To fix a pressure gauge's 6.35 mm stub in the branch of a gas tee, a nut has to drive two ferrules into the tee's cone and swage them onto the stub. From the branch's end face, a 7/16-20 outside thread (11.11 mm, pitch 1.27 mm) runs back 7.5 mm, the first 0.8 mm of it chamfered, with a shoulder at 9.5 mm; the ferrules, 9 mm across, stand 4 mm out when the nut is finger-tight, and 1.25 turns more swage them. The stub widens 12.2 mm out from the face, and the nut must have room to slacken before that; 1,000 nuts a year are needed, for dry gas indoors.

The nut has to push squarely on the rear ferrule, have thread left for the swaging turns, and fit on a short stub. It is turned from 14.3 mm hexagon bar in 316, so the spanner flats come with the bar.

Finger-tight, it reaches 5.3 mm back over the tee and 7.4 mm forward. Swaging draws it on by 1.25 x 1.27 = 1.6 mm, to 6.9 mm, which stays clear of the shoulder at 9.5 mm. About 4.5 mm of thread is engaged before that, and 12.2 - 7.4 = 4.8 mm is free in front for slackening it.

Inside, the floor that presses on the ferrule is 3.4 mm thick, with a 6.55 mm hole that passes over the stub. The thread is cut full to its end, which leaves 0.9 turn in hand after swaging. A thread that ran out early would jam on the tee before the ferrules bite. The front end is turned down to an 11.5 mm collar.

The model, in CadQuery:

```python
"""Compression nut small."""

import math
import cadquery as cq

tube, thread, pitch = 6.35, 11.11, 1.27
back, af, skirt, hexagon, nut, collar = 4, 14.3, 5.3, 6.2, 7.4, 11.5
PLAY = 0.1
EDGE = 0.5  # broken edges
RUN_OUT = 1.6  # pitches of relief behind a thread, or of core hole under a tap

# The tap drill
core = round(20 * (thread - pitch)) / 20
# Where the thread must stop, short of the floor
run_out = back - RUN_OUT * pitch

# The round, chamfered at both ends, to which the hexagon bar's corners are turned
flat, corner = af / 2 - 0.2, af / math.sqrt(3) - 0.1
rise = (corner - flat) * math.tan(math.radians(30))

# The half section of the nut, as (radius, z)
section = [
    (flat, -skirt),
    (corner, -skirt + rise),
    (corner, hexagon - rise),
    (flat, hexagon),
    (collar / 2, hexagon),
    (collar / 2, nut - EDGE),
    (collar / 2 - EDGE, nut),
    (tube / 2 + PLAY, nut),
    (tube / 2 + PLAY, back),
    (core / 2, back),
    (core / 2, run_out),
    (thread / 2, run_out),
    (thread / 2, -skirt + pitch / 4),
    (thread / 2 + pitch / 4, -skirt),
]

flats = (
    cq.Workplane("XY")
    .workplane(offset=-skirt)
    .polygon(6, 2 * af / math.sqrt(3))
    .extrude(skirt + nut)
)

result = (
    cq.Workplane("XZ")
    .polyline(section)
    .close()
    .revolve(360, (0, 0, 0), (0, 1, 0))
    .intersect(flats)
)
```
